This part hangs a nozzle stem under the clamp that holds a drone's motor to its arm. From the underside of the clamp's ears, which are 15 mm wide together, two M4 screws cross them 6 mm up and 22 mm apart; they also close the clamp on the arm, so they must keep their tension. The stem is a 19.05 mm upright tube centred below, with cross holes along the arm 12 mm from its top end for two 2.9 mm tapping screws, and its nozzle tips, up to 324 mm below the ears and 180 mm to the side of the stem, may catch the crop with 50 N from any side; crop chemicals wet it, and the yearly need is 1,800.

One moulding joins lugs, plate and socket, and 1,800 a year pay for its tool. Glass-filled nylon gives the stiffness.

Plastic creeps under a screw head, so the near lug has 7.9 mm holes for pressed-in 8 mm metal sleeves, which pass the clamping force. The far lug stands 0.3 mm off the ears and only rests on the screws' ends, so it isn't squeezed.

The socket is 24 mm deep and 25 mm across at its root. There 50 N x 321 mm makes 16 N m, or 16 MPa. Caught 180 mm to the side, a tip also twists the stem with 9 N m. That puts 470 N on each of the two tapping screws, or 62 MPa on the socket's 2.6 mm wall; moist glass-filled nylon bears about 100 MPa. Its bore widens from 19.3 to 19.8 mm, so the core draws out downward. The mould parts under the 3.5 mm plate, and the cross holes are drilled afterwards, which saves slides.

CAD program (CadQuery, mm):

```python
"""Drop socket."""

import math
import cadquery as cq

CLEAR = {3: 3.4, 4: 4.5, 5: 5.5, 6: 6.6, 2.9: 3.2, 4.2: 4.5}  # clearance holes
CORE_DRAFT = 0.6
SOCKET_PLAY = 0.25  # of a tube in a moulded socket
EAR_Y = 7.5
EAR_Z = -35
CLAMP_Z = -29
DROP_SCREW_GAP = 22
STEM_D = 19.05
DROP_PLATE_L, DROP_PLATE_W, DROP_PLATE_T, DROP_LUG_T, DROP_LUG_H, DROP_PLAY = 36, 28, 3.5, 5, 12.5, 0.3
LIMITER_BORE = 4.3
LIMITER_SEAT = 7.9
DROP_SOCKET_D, DROP_SOCKET_L, DROP_SCREW_IN = 25, 24, 12


def tan(degrees):
    return math.tan(math.radians(degrees))


DROP_LUGS_Y = (-EAR_Y - DROP_LUG_T / 2, EAR_Y + DROP_PLAY + DROP_LUG_T / 2)  # the near lug is clamped, the far one sits on the screws' ends


def drop_moulding():
    """The origin is the underside of the mount's ears; it parts under its plate."""
    plate = (
        cq.Workplane("XY", origin=(0, 0, -DROP_PLATE_T))
        .rect(DROP_PLATE_L, DROP_PLATE_W)
        .extrude(DROP_PLATE_T)
        .edges("|Z")
        .fillet(2)
    )
    lugs = (
        cq.Workplane("XY")
        .pushPoints([(0, y) for y in DROP_LUGS_Y])
        .rect(DROP_PLATE_L - 1, DROP_LUG_T)
        .extrude(DROP_LUG_H, taper=CORE_DRAFT)
    )
    outer, inner = DROP_SOCKET_D / 2, (STEM_D + SOCKET_PLAY) / 2
    draft = DROP_SOCKET_L * tan(CORE_DRAFT)
    top, bottom = -DROP_PLATE_T, -DROP_PLATE_T - DROP_SOCKET_L
    socket = (
        cq.Workplane("XZ")
        .polyline([(inner, top), (outer, top), (outer - draft, bottom), (inner + draft, bottom)])
        .close()
        .revolve(360, (0, 0, 0), (0, 1, 0))
    )
    return plate.union(lugs).union(socket)


result = drop_moulding()

# clamp screw holes through the lugs
for y, d in zip(DROP_LUGS_Y, (LIMITER_SEAT, LIMITER_BORE)):
    result = result.cut(
        cq.Workplane("XZ", origin=(0, y - DROP_LUG_T / 2, CLAMP_Z - EAR_Z))
        .pushPoints([(-DROP_SCREW_GAP / 2, 0), (DROP_SCREW_GAP / 2, 0)])
        .circle(d / 2)
        .extrude(-(DROP_LUG_T + 1))
    )

# screw holes through both walls of the socket
result = result.cut(
    cq.Workplane("YZ", origin=(0, 0, -DROP_PLATE_T - DROP_SCREW_IN))
    .circle(CLEAR[2.9] / 2)
    .extrude(DROP_SOCKET_D / 2, both=True)
)
```
